A NEMA 23 stepper drives the screw of a weaving slide through a short coupling. I need the part that carries the motor and lines it up.

From the screw's axis and the base's end face: the base is 80 mm wide, 17 to 37 mm below the axis, with M4 threads in its end at ±30 mm, 27 mm below. Two 12 mm guide rods at ±27.5 mm, level with the axis, stick out 7 mm and are already true to the screw. The coupling, 20 mm across, sticks out 2 mm.

The motor has a 56.4 mm square flange, a 38.1 mm pilot 1.6 mm high, four holes on a 47.14 mm square, and a shaft 20.6 mm long from its face. At least 10 mm of shaft should sit in the coupling. Motor torque is 0.6 N m, its mass about 0.5 kg. Make 300 a year.

The rods already run true to the screw, so I let them locate the motor. The plate's two 12 mm rod holes and the 38.2 mm pilot seat are bored together from the motor's side, and the centring no longer depends on where the base's threads lie.

A milled 6061 plate 10 mm thick puts the motor's face 10 mm out, so 20.6 − 10 + 2 = 12.6 mm of shaft sits in the coupling. A 26 mm hole clears the coupling.

The plate is 80 mm wide and rises to 29 mm above the axis, just covering the motor's flange; its top corners are cut off at 10 mm. The four motor holes are tapped M4 through. The two screws into the base lie partly under the motor, so their heads are sunk 4.5 mm deep. Between rod hole and pilot seat 2.4 mm of wall remains, enough for a light motor.

CAD program (OpenSCAD, mm):

```openscad
// Motor plate.

$fn = 96;
eps = 0.01;

SIDES = [-1, 1];
CLEAR_M4 = 4.5;

DECK_Z = 121;
SLIDE_Z = 166;
SLIDE_W = 80;
BASE_H = 20;
END_T = 10;
COVER_H = 8;
BASE_Z0 = DECK_Z + COVER_H - SLIDE_Z;
PORT_Y = 30;
ROD_Y = 27.5;
ROD_D = 12;
MOTOR_PLATE_TOP = 29;
CORNER = 10;
NEMA_SQUARE = 47.14;
NEMA_PILOT = 38.1;
NEMA_HOLES = [for (s = SIDES, t = SIDES) [s * NEMA_SQUARE / 2, t * NEMA_SQUARE / 2]];

// Places a tool on the motor's face, pointing into the plate.
module from_motor(y = 0, z = 0) {
    translate([-END_T, y, z]) rotate([0, 90, 0]) children();
}

// Places a tool on the opposite face, pointing into the plate.
module from_back(y = 0, z = 0) {
    translate([0, y, z]) rotate([0, -90, 0]) children();
}

module bore(d, depth) {
    translate([0, 0, -eps]) cylinder(h = depth + eps, d = d);
}

module through(d) {
    bore(d, END_T + eps);
}

// 45 degree chamfer at the mouth of a bore.
module sink(d, mouth) {
    translate([0, 0, -eps])
        cylinder(h = (mouth - d) / 2 + 2 * eps, d1 = mouth + 2 * eps, d2 = d - 2 * eps);
}

module outline() {
    w = SLIDE_W / 2;
    polygon([
        [-w, BASE_Z0],
        [w, BASE_Z0],
        [w, MOTOR_PLATE_TOP - CORNER],
        [w - CORNER, MOTOR_PLATE_TOP],
        [-w + CORNER, MOTOR_PLATE_TOP],
        [-w, MOTOR_PLATE_TOP - CORNER]
    ]);
}

module motor_plate_holes() {
    from_motor() {
        bore(NEMA_PILOT + 0.1, 2);
        sink(NEMA_PILOT + 0.1, 39);
        through(26);
    }
    // the rods centre the motor's pilot on the screw
    for (s = SIDES) {
        from_motor(s * ROD_Y) through(ROD_D);
        from_back(s * ROD_Y) sink(ROD_D, 12.8);
    }
    // M4 threads for the motor
    for (p = NEMA_HOLES)
        from_motor(p[0], p[1]) through(4);
    // M4 screws with seats for their heads
    for (s = SIDES)
        from_motor(s * PORT_Y, BASE_Z0 + BASE_H / 2) {
            through(CLEAR_M4);
            bore(7.5, 4.5);
        }
}

difference() {
    translate([-END_T, 0, 0])
        rotate([90, 0, 90])
            linear_extrude(END_T) outline();
    motor_plate_holes();
}
```
